Between a robot's lower arm and its elbow joint sits a fixed head that takes 130 N m at peak. The datum is the elbow's axis and the face of its 60 mm shaft flange. That flange has a 32 mm recess 4 mm deep, and eight M6 threads, 10 deep, on a 48 mm circle. The arm's tube ends in a 64 mm square flange with four M6 screws on a 52 mm square, entering 8 mm. Its face lies 53 mm below the axis, and its centre is 29 mm to one side and 25 mm behind the datum face. The forearm's housing turns 12 mm in front of that face. It works outdoors; 30 a year.

The tube arrives behind and to one side of the joint, so the head is a round dish with a square foot, milled from one block of 6061-T6.

The dish is 92 mm across and 30 mm deep. A 78 mm bore from the back leaves a 12 mm web against the shaft flange and a rim that stiffens it. That bore is set 2 mm off the axis, which keeps the rim thicker on the tube's side. M6 × 20 screws through the web reach 8 mm into the flange, and a 3 mm spigot centres the joint in its recess. Eight screws at 10 kN hold 8 × 10 × 0.15 × 24 = 288 N m by friction, twice the peak.

The foot is 15 mm thick and covers the whole square flange. It stands 7 mm in front of the datum face, 5 mm short of the turning housing. At peak its screws share 130 / 0.052 = 2.5 kN per pair.

The part in FreeCAD (millimetres):

```python
"""Elbow head. z runs along the elbow's axis, and the shaft flange's face lies at z = -35; the tube comes from below, which is -x."""

import math
import FreeCAD as App
import Part
from FreeCAD import Vector


def polar(radius, angle, at=(0, 0)):
    return at[0] + radius * math.cos(math.radians(angle)), at[1] + radius * math.sin(math.radians(angle))


def ring(d, count, start=0):
    return [polar(d / 2, start + 360 * k / count) for k in range(count)]


def corners(x, y, at=(0, 0)):
    return [(at[0] + i * x, at[1] + j * y) for i, j in ((1, 1), (-1, 1), (-1, -1), (1, -1))]


SLIP = 0.04
LEAD_IN = 0.5
PITCH = {2.5: 0.45, 3: 0.5, 4: 0.7, 5: 0.8, 6: 1, 8: 1.25, 10: 1.5, 12: 1.5, 16: 1.5, 20: 1, 22: 1.5, 35: 1.5, 36: 1.5}
CORE = {2.5: 2.05, 3: 2.5, 4: 3.3, 5: 4.2, 6: 5, 8: 6.8, 10: 8.5, 12: 10.5, 16: 14.5, 35: 33.5, 36: 34.5}
CLEAR = {2.5: 2.9, 3: 3.4, 4: 4.5, 5: 5.5, 6: 6.6, 8: 9, 12: 12.2}
OUTPUT_SCREWS = ring(48, 8, 22.5)
OUTPUT_PILOT = 32
LOWER_ARM = 553
TUBE_BACK = 50
ELBOW_BACK = 21
LOWER_PLANE = -60
SOCKET_TO = 500
SOCKET_FLANGE = 64
SOCKET_SCREWS = corners(26, 26)
ELBOW_HEAD_FACE = -35
UP = Vector(0, 0, 1)
DOWN = Vector(0, 0, -1)


def drill(shape, places, direction, d, depth):
    """Holes that start at the places and run along direction into the part."""
    return shape.cut([Part.makeCylinder(d / 2, depth, place, direction) for place in places])


def tap(shape, places, direction, d, depth):
    """A blind thread, with its core hole two pitches deeper."""
    shape = drill(shape, places, direction, d, depth)
    return drill(shape, places, direction, CORE[d], depth + 2 * PITCH[d])


def meet(a, b):
    """Where the line from a to b, a point on a circle about z, first meets that circle."""
    u = (a - b).normalize()
    return b - u * (2 * b.dot(u))


def output_face(shape, face, thickness):
    """The spigot and the eight holes by which a link sits on a joint's flange."""
    r = (OUTPUT_PILOT - SLIP) / 2
    top = face + 3
    spigot = Part.makeCylinder(r, top - LEAD_IN - (face - 2), Vector(0, 0, face - 2))
    lead_in = Part.makeCone(r, r - LEAD_IN, LEAD_IN, Vector(0, 0, top - LEAD_IN))
    shape = shape.fuse([spigot, lead_in]).removeSplitter()
    return drill(shape, [Vector(px, py, face) for px, py in OUTPUT_SCREWS], DOWN, CLEAR[6], thickness)


x, y, half = SOCKET_TO - LOWER_ARM, TUBE_BACK - ELBOW_BACK, SOCKET_FLANGE / 2

# the round head, with its arm to the socket flange
low = Vector(x, y - half, ELBOW_HEAD_FACE)
high = Vector(x + 15, y + half, ELBOW_HEAD_FACE)
arc_start = meet(low, Vector(*polar(46, 225), ELBOW_HEAD_FACE))
arc_end = meet(high, Vector(*polar(46, 68), ELBOW_HEAD_FACE))
sides = Part.makePolygon([arc_end, high, Vector(x, y + half, ELBOW_HEAD_FACE), low, arc_start])
arc = Part.Arc(arc_start, Vector(46, 0, ELBOW_HEAD_FACE), arc_end).toShape()
head = Part.Face(Part.Wire(sides.Edges + [arc])).extrude(Vector(0, 0, -30))

# the socket flange
flange = Part.makeBox(15, SOCKET_FLANGE, SOCKET_FLANGE, Vector(x, y - half, LOWER_PLANE - half))
p = head.fuse(flange).removeSplitter()

p = drill(p, [Vector(2, 0, ELBOW_HEAD_FACE - 30)], UP, 78, 18)
p = output_face(p, ELBOW_HEAD_FACE, 12)
p = drill(p, [Vector(0, 0, ELBOW_HEAD_FACE + 3)], DOWN, 24, 15)
p = tap(p, [Vector(x, y + sy, LOWER_PLANE + sz) for sy, sz in SOCKET_SCREWS], Vector(1, 0, 0), 6, 10)

result = p.removeSplitter()
Part.show(result)
```
